Users of a pipette take its tip cone off for autoclaving, and this part holds the cone to the drive's nose and comes off by hand. From the nose's lower face, an M11 x 1 outside thread runs up 7 mm, and the cone's flange, 9.5 mm across over an 8.3 mm neck, has its underside 2.5 mm below; the ejector slide, an annulus from 11.4 to 14.8 mm diameter, comes down round the nose and has to be stopped 4.5 mm above the face. A stuck tip drags the cone down, or the slide pushes on its stop, with up to 53 N, while the ejector collar around it leaves 13.4 mm across at 4 mm below the face and 15.2 mm at 1 mm above; it sees sample vapour and 121 °C steam for 20 minutes, and we need 20,000 a year.

This ring has two jobs, a clamp below and an end stop above, and together they fix its length at 8.3 mm. The lower 1.3 mm is a lip under the cone's flange; the upper face lies 4.5 mm above the nose's end, where the slide must stop.

The lip's hole is 8.5 mm, which clears the neck and leaves 0.5 mm of ledge all round. A drag of 53 N on its 14 mm² is 3.8 MPa. At the top, the slide lands on a band about 1 mm wide, or 39 mm², with 1.4 MPa.

About four turns of the thread are engaged, enough for finger tightening. The wall outside it is 1.2 mm, because the collar leaves little room. Twelve small ribs give the fingers a grip. They bring the ring to 14.3 mm across and stop 3 mm above its lower end, since the collar narrows there.

PVDF withstands vapour and steam. The ring is moulded on a core that unscrews, so the thread needs no machining.

The model, in CadQuery:

```python
"""Locking ring, built up from its lower end at Z = 0, which sits 3.8 mm below the nose's lower face.

The constants ending in _Z count from the handle's lower face, 14.5 mm above the nose's.
"""

import cadquery as cq

EJECT = 10.5
SLIDE_Z = 0.5
NOSE_Z = -14.5
NOSE_D = 11
RETAINER_T = 1
CONE_FLANGE = 1.5
CONE_NECK = 8.3
CONE_Z = -105.5
CONE_L = NOSE_Z - RETAINER_T - CONE_Z
RING_D, RING_LIP = 13.4, 1.3
RING_Z = CONE_Z + CONE_L - CONE_FLANGE - RING_LIP
RING_L = SLIDE_Z - EJECT - RING_Z


def turned(*points):
    """A round body about Z from its outline as (radius, height)."""
    return cq.Workplane("XZ").polyline(points).close().revolve(360, (0, 0, 0), (0, 1, 0))


r = RING_D / 2
part = turned(
    (CONE_NECK / 2 + 0.1, 0),
    (r - 0.8, 0),
    (r - 0.1, 0.8),
    (r, RING_L),
    (NOSE_D / 2, RING_L),
    (NOSE_D / 2, RING_LIP),
    (CONE_NECK / 2 + 0.1, RING_LIP),
)

# finger ribs
ribs = (
    cq.Workplane("YX", origin=(0, 0, RING_L))
    .polarArray(r - 0.25, 0, 360, 12)
    .circle(0.7)
    .extrude(RING_L - 3, taper=1)
)

result = part.union(ribs)
```
